A small gear motor turns a swinging weight from one side, and an angle sensor reads it from the other. The same plate must mount either of them on the outside of a bearing block. Positions are from the shaft's axis, x along the vehicle and y up.

- Motor: 6 mm shaft, centring boss 10 × 0.8 mm; M3 threads 5 mm deep at x = 8 and −25, y = ±9. The sensor has only the pair at x = 8.
- Bearing block: flat face 68 mm wide, with M4 threads at x = ±24, y = 24. Nothing may stand proud between plate and block.
- Floor 18 mm below the axis; a 7 mm screw head at y = 38.
- Torque up to 2 N m.
- Dry hull; 120 a year.

Everything here lies in one plane, so a flat laser-cut plate of 5052-H32 does it. A jig then drills and countersinks the four M3 holes.

The countersinks are on the side toward the block, where cap heads would hold the plate off. They are 1.7 mm deep, and a 4 mm plate leaves 2.3 mm under them. An M3 × 8 screw then reaches 4 mm into the motor's 5 mm threads.

The outline is 68 by 47 mm, from y = −16 to 31. It clears the floor by 2 mm and the screw head above by 3.5. An 11 mm bore clears the boss.

The two M4 screws stand 48 mm apart, so 2 N m puts about 42 N on each. All four M3 holes are in every plate, and the sensor uses two of them.

The model, in build123d:

```python
"""Drive plate."""

import functools
from collections import namedtuple
from build123d import *

Drilling = namedtuple("Drilling", "d depth tap tap_depth sink seat seat_depth ream pitch", defaults=(0,) * 7)
CLEAR = {3: 3.4, 4: 4.5, 5: 5.5, 6: 6.6}
FLAT_HEAD = {3: 6.72, 4: 8.96, 5: 11.2}
DRILL_POINT = 0.3  # height of a 118 degree point, in diameters


def clearance(size, wall, **more):
    return Drilling(CLEAR[size], wall + 1, **more)


def countersunk(size, wall):
    return clearance(size, wall, sink=FLAT_HEAD[size])


def below(x, y, z):
    return Location((x, y, z), (180, 0, 0))


SIDES = (1, -1)
CHEEK_W = 34
CHEEK_SHOULDER = 31
PLATE_T, PLATE_BOTTOM, PLATE_BORE_R = 4, -16, 5.5
PLATE_HOLES = [(side * 24, 24) for side in SIDES]
GEARBOX_HOLES = [(x, side * 9) for x in (8, -25) for side in SIDES]


def outline(points, plane=Plane.XY):
    """A closed sketch through points; a point with a third number is reached by an arc."""
    with BuildSketch() as sketch:
        with BuildLine():
            for a, b in zip(points, [*points[1:], points[0]]):
                RadiusArc(a[:2], b[:2], b[2]) if len(b) > 2 else Line(a[:2], b)
        make_face()
    return plane * sketch.sketch


def band(r0, r1, s0, s1):
    return [(r0, s0), (r1, s0), (r1, s1), (r0, s1)]


@functools.cache
def cutter(hole):
    """The room that a hole takes, from its mouth toward -z."""
    r = hole.d / 2
    steps = [(hole.seat / 2, hole.seat_depth), (hole.tap / 2, hole.tap_depth), (hole.ream / 2, hole.depth - 0.5), (r, hole.depth)]
    steps = [step for step in steps if step[0]]
    points, top = ([(hole.sink / 2, 0)], hole.sink / 2 - r) if hole.sink else ([], 0)
    for radius, depth in steps:
        points += [(radius, -top), (radius, -depth)]
        top = depth
    with BuildPart() as room:
        revolve(outline([(0, 0), *points, (0, -hole.depth - DRILL_POINT * hole.d)], Plane.XZ))
    return room.part


def drill(*patterns):
    """Cuts each (hole, places) out of the piece being built."""
    for hole, places in patterns:
        add([place * cutter(hole) for place in places], mode=Mode.SUBTRACT)


def drive_plate_outline():
    with BuildSketch() as sketch:
        add(outline(band(-CHEEK_W, CHEEK_W, PLATE_BOTTOM, CHEEK_SHOULDER)))
        fillet(sketch.vertices(), 3)
        Circle(PLATE_BORE_R, mode=Mode.SUBTRACT)
        with Locations(PLATE_HOLES):
            Circle(CLEAR[4] / 2, mode=Mode.SUBTRACT)
    return sketch.sketch


GEARBOX_SCREWS = [below(x, y, 0) for x, y in GEARBOX_HOLES]
PLATE_SINKS = [(countersunk(3, PLATE_T), GEARBOX_SCREWS)]

with BuildPart() as plate:
    extrude(drive_plate_outline(), PLATE_T, dir=(0, 0, 1))
    drill(*PLATE_SINKS)

result = plate.part
```
